The rear cover of a servo motor shields the encoder from dust and splashes and carries the feedback receptacle; 6,000 a year. Its datum is the joint face, which lies on a gasket on a round base with 77 mm of flat face. Four M3 threads in the base sit 23 mm to either side of the shaft's axis and 23 mm above and below it. Inside, a circuit board 52 mm across its flats and 55 mm across its clipped corners ends 16.3 mm behind the datum, and its wiring reaches 36.3 mm. The receptacle points up, with its gasket 63 mm above the axis. It has a 38.1 mm square flange on a 39 mm gasket, M3 screws in a 29.4 mm square, a 25.4 mm tail and solder cups 15 mm deep. There is room for 60 mm behind the datum.

Wiring reaches 36.3 mm, so the inside is 36.5 mm deep; with a 3 mm end wall the cover is 39.5 mm long. That length also just carries the 39 mm gasket on top.

I die-cast it in A380, because cover and receptacle block then come as one piece. The main core draws out through the joint face, and one slide forms the well behind the receptacle. The inside has 1.5° of draft and the outside, above its foot, 1°.

Eight sides, 61 mm across the flats, follow the clipped board and leave metal round the corner screws. The walls are 3.4 mm at the mouth, through the foot, and 2.7 mm just above it, with 7.6 mm bosses round the screws. The screws run the full length, and their heads sit in 3 mm recesses. A slightly wider foot spreads the load on the gasket.

The block is 40.4 mm wide, with four M3 threads 8.5 mm deep. Only the two gasket faces are milled, and the screw holes drilled and tapped.

CAD program (FreeCAD, mm):

```python
"""Encoder cover."""

import math
import FreeCAD as App
import Part
from FreeCAD import Vector

STOCK = 0.5  # machining stock on die castings
DRAFT = 1.5
M3 = 3
M3_CLEAR = 3.4
PITCH = {M3: 0.5}
DRILL_POINT = 140
COVER_L = 39.5
COVER_HALF, COVER_DIAGONAL, COVER_DRAFT = 30.5, 37, 1
FOOT_HALF, FOOT_DIAGONAL, FOOT_H = 31.2, 37.3, 3
COVER_WALL, COVER_END, COVER_BOSS_D = 2.7, 3, 7.6
COVER_SCREW_XY = 23
NOTCH_W = 7
BLOCK_W, BLOCK_TOP, BLOCK_STOCK, BLOCK_THREAD = 40.4, 63, 1.2, 8.5
BLOCK_ROOM = 34
BLOCK_BOSS_D = 5.6
SHELL_HOLES = 29.4


def square_of(half):
    return [(half, half), (-half, half), (-half, -half), (half, -half)]


def lean(height, angle=DRAFT):
    return height * math.tan(math.radians(angle))


COVER_SCREWS = square_of(COVER_SCREW_XY)
SHELL_SCREWS = square_of(SHELL_HOLES / 2)


def outline(points, z, inset=0):
    """A closed outline at height z through counterclockwise (x, y, corner radius), moved inwards by inset."""
    arcs = []
    for i, (x, y, radius) in enumerate(points):
        before, after = points[i - 1], points[(i + 1) % len(points)]
        u = Vector(x - before[0], y - before[1], 0).normalize()
        v = Vector(after[0] - x, after[1] - y, 0).normalize()
        nu, nv = Vector(-u.y, u.x, 0), Vector(-v.y, v.x, 0)
        corner = Vector(x, y, z) + (nu + nv) * (inset / (1 + nu.dot(nv)))
        side = 1 if u.cross(v).z > 0 else -1  # -1 at an inner corner
        r = radius - side * inset
        reach = r * math.tan(u.getAngle(v) / 2)
        start, end = corner - u * reach, corner + v * reach
        centre = start + nu * (side * r)
        middle = centre + (corner - centre).normalize() * r
        arcs.append((start, middle, end))
    edges = []
    for i, (start, middle, end) in enumerate(arcs):
        edges.append(Part.Arc(start, middle, end).toShape())
        edges.append(Part.LineSegment(end, arcs[(i + 1) % len(arcs)][0]).toShape())
    return Part.Wire(edges)


def slot(x, y, z, width):
    """A slot that runs outwards from (x, y) to (2x, 2y)."""
    along = Vector(x, y, 0).normalize()
    tip = along * (width / 2)
    side = Vector(-along.y, along.x, 0) * (width / 2)
    a, b = Vector(x, y, z), Vector(2 * x, 2 * y, z)
    return Part.Wire([
        Part.Arc(a + side, a - tip, a - side).toShape(),
        Part.LineSegment(a - side, b - side).toShape(),
        Part.Arc(b - side, b + tip, b + side).toShape(),
        Part.LineSegment(b + side, a + side).toShape(),
    ])


def octagon(half, diagonal, corner):
    side = diagonal * math.sqrt(2) - half
    quarter = [(half, side), (side, half)]
    points = quarter + [(-x, y) for x, y in quarter[::-1]]
    return [(x, y, corner) for x, y in points + [(-x, -y) for x, y in points]]


def tapped_hole(d, depth):
    """A hole that runs down from z = 0. It is drilled at its core size, extra deeper than its thread."""
    r, extra = (d - PITCH[d]) / 2, 2 * PITCH[d]
    down = Vector(0, 0, -1)
    thread = Part.makeCylinder(d / 2, depth, Vector(0, 0, 0), down)
    core = Part.makeCylinder(r, extra, Vector(0, 0, -depth), down)
    point = Part.makeCone(r, 0, lean(r, 90 - DRILL_POINT / 2), Vector(0, 0, -depth - extra), down)
    return thread.fuse([core, point]).removeSplitter()


def rounded_loft(mouth_wire, floor_wire, floor, corner):
    """A loft between two outlines, with a round edge at z = floor."""
    body = Part.makeLoft([mouth_wire, floor_wire], True, True)
    edges = [e for e in body.Edges if all(abs(v.Z - floor) < 1e-5 for v in e.Vertexes)]
    return body.makeFillet(corner, edges)


def drafted(points, mouth, floor, angle, corner=1):
    """A pocket or a raised shape that narrows from z = mouth to z = floor, with a round edge at that end."""
    inset = lean(abs(floor - mouth), angle)
    return rounded_loft(outline(points, mouth), outline(points, floor, inset), floor, corner)


def square_room(half, screw_xy, boss_d):
    """A square opening with a boss round the screw in each corner."""
    inner = screw_xy - boss_d / 2
    points = [(half, inner, 2), (inner, inner, boss_d / 2), (inner, half, 2)]
    for _ in range(3):
        points += [(-y, x, r) for x, y, r in points[-3:]]
    return points


def cover_room(boss_d):
    return square_room(COVER_HALF - COVER_WALL, COVER_SCREW_XY, boss_d)


def cover_core():
    return drafted(cover_room(COVER_BOSS_D), -STOCK, COVER_L - COVER_END, DRAFT)


# x to -X, y to Z, z to Y
BLOCK_TURN = App.Rotation(Vector(-1, 0, 0), Vector(0, 0, 1), Vector(0, 1, 0))


def cover_well():
    """The room behind the feedback receptacle, formed by a slide."""
    top, low = BLOCK_TOP + BLOCK_STOCK + 0.5, COVER_HALF - COVER_WALL - 2
    well = drafted(square_room(BLOCK_ROOM / 2, SHELL_HOLES / 2, BLOCK_BOSS_D), top, low, DRAFT, 0.5)
    return well.transformed(App.Placement(Vector(0, 0, COVER_L / 2), BLOCK_TURN).toMatrix())


def cover_casting():
    body = drafted(octagon(COVER_HALF, COVER_DIAGONAL, 3), -STOCK, COVER_L, COVER_DRAFT, 0.8)
    block = [(i * BLOCK_W / 2, y, 1.7) for i, y in ((1, 0), (1, BLOCK_TOP + BLOCK_STOCK), (-1, BLOCK_TOP + BLOCK_STOCK), (-1, 0))]
    body = body.fuse(drafted(block, -STOCK, COVER_L, COVER_DRAFT, 0.5)).removeSplitter()
    foot = drafted(octagon(FOOT_HALF, FOOT_DIAGONAL, 3), -STOCK, FOOT_H, 2, 0.15)
    body = body.fuse(foot).removeSplitter()
    floor = COVER_L - COVER_END
    width = NOTCH_W + 0.5
    for x, y in COVER_SCREWS:
        notch = rounded_loft(
            slot(x, y, COVER_L, width),
            slot(x, y, floor, width - 2 * lean(COVER_END, 5)),
            floor,
            0.4,
        )
        body = body.cut(notch)
    return body.cut(cover_core()).cut(cover_well()).removeSplitter()


top = App.Placement(Vector(0, BLOCK_TOP, COVER_L / 2), BLOCK_TURN)
cover = cover_casting().common(Part.makeBox(200, 100 + BLOCK_TOP, 100, Vector(-100, -100, 0)))
for x, y in COVER_SCREWS:
    cover = cover.cut(Part.makeCylinder(M3_CLEAR / 2, COVER_L + 2, Vector(x, y, -1)))
for x, y in SHELL_SCREWS:
    hole = tapped_hole(M3, BLOCK_THREAD).translated(Vector(x, y, 0))
    cover = cover.cut(hole.transformed(top.toMatrix()))

result = cover.removeSplitter()
Part.show(result)
```
